Two driven wheels carry and push a 2.9 kg cleaning robot over wet tiles, wood and short carpet, and this part gives one of them its grip, so 200,000 are needed a year. It sits on an ABS rim 17 mm wide, whose radius falls from 30 mm at the inboard edge to 29.8 mm at the other, and has to hold the axle 34 mm above the floor; the wheel well leaves 35.5 mm above the axle and 20 mm between its walls. The wheel carries up to 14 N, turns with up to 0.6 N·m, and must climb a 20 mm door sill.

Grip on wet floors calls for a soft elastomer, and the sill for edges that can catch. TPE is injected over the ABS rim and must be a grade made to bond to ABS: common grades stick to polypropylene but hardly to ABS, and the smooth rim has nothing else to hold the tyre. At 0.6 N·m the pull at the rim is 20 N, which over 3,200 mm² of bond is only 0.006 MPa.

The tread has two rows of 24 blocks, set half a pitch apart. A new block edge arrives every 4.5 mm of travel. The grooves are 2.6 mm wide and 1.5 mm deep and leave 2.5 mm of tyre beneath them.

Each row's grooves run out to their own side and end at the middle. The mould therefore parts between the rows and needs no slides. The shoulders fall by 1.3 mm over the outer 2.5 mm.

CAD program (FreeCAD, mm):

```python
"""Tyre."""

import math
import FreeCAD as App
import Part
from FreeCAD import Vector

DRAFT = 0.6
WHEEL_R, WHEEL_W, RIM_R, TREAD_BLOCKS, TREAD_DEPTH = 34, 17, 30, 24, 1.5

ORIGIN, X, Z = Vector(0, 0, 0), Vector(1, 0, 0), Vector(0, 0, 1)


def spun(*corners):
    """The profile (r, z) revolved about an upright axis."""
    points = [Vector(r, 0, z) for r, z in corners]
    return Part.Face(Part.makePolygon(points + points[:1])).revolve(ORIGIN, Z, 360)


def make_tyre():
    """Two rows of tread blocks, half a pitch apart."""
    base, half = WHEEL_R - TREAD_DEPTH, WHEEL_W / 2
    tyre = spun((RIM_R, 0), (base + 0.2, 0), (WHEEL_R, 2.5), (WHEEL_R, WHEEL_W), (RIM_R - 0.2, WHEEL_W))

    # The upper shoulder, with the seam of its cone in a groove
    run, rise = WHEEL_R - base - 0.2, 2.5
    shoulder = spun(
        (WHEEL_R + run, WHEEL_W - 2 * rise),
        (WHEEL_R + run, WHEEL_W + rise),
        (base + 0.2 - run, WHEEL_W + rise),
    )
    tyre = tyre.cut(shoulder.rotated(ORIGIN, Z, 180 / TREAD_BLOCKS))

    # A groove narrows by the draft from its mouth at the end to its floor at half the width
    inset = half * math.tan(math.radians(DRAFT))
    groove = Part.makeWedge(
        base, 0, -1.3, -1.3 + inset, base + inset,
        base + 4, half, 1.3, 1.3 - inset, base + 4 - inset,
    )
    grooves = []
    for end, start, turn in ((0, 0, 90), (WHEEL_W, 180 / TREAD_BLOCKS, -90)):
        upright = groove.rotated(ORIGIN, X, turn).translated(Vector(0, 0, end))
        for i in range(TREAD_BLOCKS):
            grooves.append(upright.rotated(ORIGIN, Z, start + i * 360 / TREAD_BLOCKS))
    return tyre.cut(grooves)


result = make_tyre()
Part.show(result)
```
